In a small robot's suspension, a coil spring stands between a fixed deck and a rocking arm, with a damper inside the coil. This part is the spring's foot on the arm.

Datum: the arm's top face, at the spring's axis.

- Arm: 10 mm aluminium with a plain 8.0 mm hole; nothing may stick out below it.
- Spring: 30 mm outside, 2.5 mm wire. It needs 52 mm between this part and the deck's underside, which is 54 mm up, to press with 40 N.
- Damper: a domed steel button, 10 mm across, whose tip rests 6 mm up.
- The arm's pivot is 65 mm behind the axis and 67 mm below the datum. It swings −4 to +5.6 degrees, while the damper stays upright on the deck.
- The button slides here at every bump and is never greased.

Make 200 a year.

The button is what decides this part. Its contact is 73 mm above the pivot, so at 5.6 degrees the seat moves 73 × sin 5.6° = 7 mm under it. That calls for a wide flat top in something steel slides on dry, so I turn the seat from acetal.

A 2 mm flange, 30 mm across, carries the spring and leaves it its 52 mm. Above it a boss rises 4 mm to meet the button at 6 mm. The boss is 24.4 mm across, 0.6 less than the coil's inside, so it centres the spring. A 1 mm chamfer helps the coil on and still leaves a flat 22.4 mm wide, enough for the slide both ways.

Below, a pin 8.1 mm across presses into the 8.0 mm hole. It is 8 mm long, so it ends inside the plate, and a chamfer starts it. The spring keeps pushing the seat home, so it needs no screw.

CAD program (CadQuery, mm):

```python
"""Spring seat. Pressed into the arm at z = 0; its boss centres the spring and takes the damper's rod."""

import cadquery as cq

SPRING_D = 30
SPRING_WIRE = 2.5
SEAT_T, SEAT_BOSS, SEAT_PIN_D, SEAT_PIN_L = 2, 4, 8, 8

SEAT_BOSS_D, SEAT_PIN = SPRING_D - 2 * SPRING_WIRE - 0.6, SEAT_PIN_D + 0.1

pin, boss, top = SEAT_PIN / 2, SEAT_BOSS_D / 2, SEAT_T + SEAT_BOSS

# Half the section of a round piece, as (radius, height) corners.
section = [
    (0, -SEAT_PIN_L),
    (pin - 0.5, -SEAT_PIN_L),
    (pin, 0.5 - SEAT_PIN_L),
    (pin, 0),
    (SPRING_D / 2, 0),
    (SPRING_D / 2, SEAT_T),
    (boss, SEAT_T),
    (boss, top - 1),
    (boss - 1, top),
    (0, top),
]
seat = cq.Workplane("XZ").polyline(section).close().revolve(360, (0, 0), (0, 1))

result = seat
```
